This is the visible post that carries a robot's screen head and slides up and down with it. Its lower end is the datum.

Below, it stands in a carriage with a 32 mm bore, 24 mm deep, where two M6 cone-point set screws meet it from left and right, 12 mm up. Above, it enters 29 mm into a clamp with a 32 mm bore, whose floor is 656 mm above the datum. Between them it runs through two plastic bushes with 32 mm bores, 148 mm apart, and needs about 0.1 mm of play there.

A coiled cable, 24 mm across, hangs inside and must not rub. With the head fully raised, 421 mm stands free above the upper bush. A push of 47 N then acts 207 mm above the foot of the clamp.

It is wiped with disinfectant several times a day and stays in view. 500 a year.

It must slide, resist disinfectant and look clean without a coating that the bushes would wear. Stainless tube does all three.

Stock of 32 × 2 mm is sawn to 656 mm, drilled, ground to 31.9 mm for the play in the bushes, and polished. The 28 mm bore leaves 2 mm all round the cable's coil.

The push gives 47 × 0.628 = 30 N m at the upper bush. With a section modulus of about 1300 mm³ that is 23 MPa, far below yield. Stiffness matters more: the foot of the clamp moves about 1 mm relative to the mast under this push, the bushes' play included, which is acceptable for a camera.

Two 4.2 mm holes, 12 mm from the lower end, take the points of the set screws. The cones seat on the holes' edges, so the neck can neither pull out nor turn. The holes lie inside the carriage, below both bushes, away from the highest bending.

CAD program (FreeCAD, mm):

```python
"""Neck. It is drawn where it stands in the robot: its lower end, the datum, lies at z = 506."""

import FreeCAD as App
import Part
from FreeCAD import Vector

SIDES = (-1, 1)
NECK_D, NECK_WALL, NECK_PLAY = 32, 2, 0.1
CARRIAGE_Z = 500
CARRIAGE_H = 30
NECK_SEAT = 24
TILT_Z = 1150
YOKE_H = 34
YOKE_SEAT = 29
NECK_Z = CARRIAGE_Z + CARRIAGE_H - NECK_SEAT
NECK_TOP = TILT_Z - YOKE_H / 2 + YOKE_SEAT

NECK_SCREW_Z = NECK_Z + NECK_SEAT / 2
NECK_HOLES = [Part.makeCylinder(4.2 / 2, NECK_WALL + 1, Vector(s * NECK_D / 2, 0, NECK_SCREW_Z), Vector(-s, 0, 0)) for s in SIDES]  # the cone points of two set screws seat in them

base = Vector(0, 0, NECK_Z)
neck = Part.makeCylinder((NECK_D - NECK_PLAY) / 2, NECK_TOP - NECK_Z, base)
neck = neck.cut(Part.makeCylinder(NECK_D / 2 - NECK_WALL, NECK_TOP - NECK_Z, base))
for hole in NECK_HOLES:
    neck = neck.cut(hole)

result = neck
Part.show(result)
```
